- Closes the top of a bench leg and gives the bench top a seat.
- Below: an upright square steel tube, 80 × 80 mm outside, 3 mm wall, outer corners of 6 mm radius. It is cut to suit this part's thickness, and the joint is permanent.
- Beside: two rails of the frame, 60 × 60 mm, are welded to the tube on adjacent sides, their tops level with its end.
- Above: a flat 20 mm aluminium plate with a 9 mm hole on the tube's axis. An M8 × 30 screw comes down through it.
- The plate also rests on other seats of the same welded frame. All must end in one plane, though welding pulls the frame out of true.
- Load: a quarter of a 500 kg machine, 1.2 kN downward.
- Dry factory hall.
- 200 a year.

The seat has to be true after welding, so the part needs metal to machine and enough thread for an M8 screw. I choose S235 plate, which welds readily to the leg.

It is laser-cut to 80 × 80 mm with 6 mm corners, so its edge follows the tube. Where the tube is free, the weld closes a flush seam; along the two rails it is a fillet in the corner between their tops and the cap's edge. Finished thickness is 9 mm, which gives the screw slightly more than its own diameter of thread. The screw passes 10 mm below the bench plate, so it uses all of that, and the hollow leg takes its tip.

Facing, drilling and tapping wait until the frame is welded. The face then lies in one plane with the other seats, and the M8 hole is where the bench plate needs it. The 1.2 kN goes straight into the tube's walls below the rim.

The model, in CadQuery:

```python
"""Leg cap."""

import cadquery as cq

LEG_W = 80
PAD_T = 9

result = (
    cq.Workplane("XY")
    .rect(LEG_W, LEG_W)
    .extrude(PAD_T)
    .edges("|Z")
    .fillet(6)
    .faces(">Z")
    .workplane()
    .hole(8)
)
```
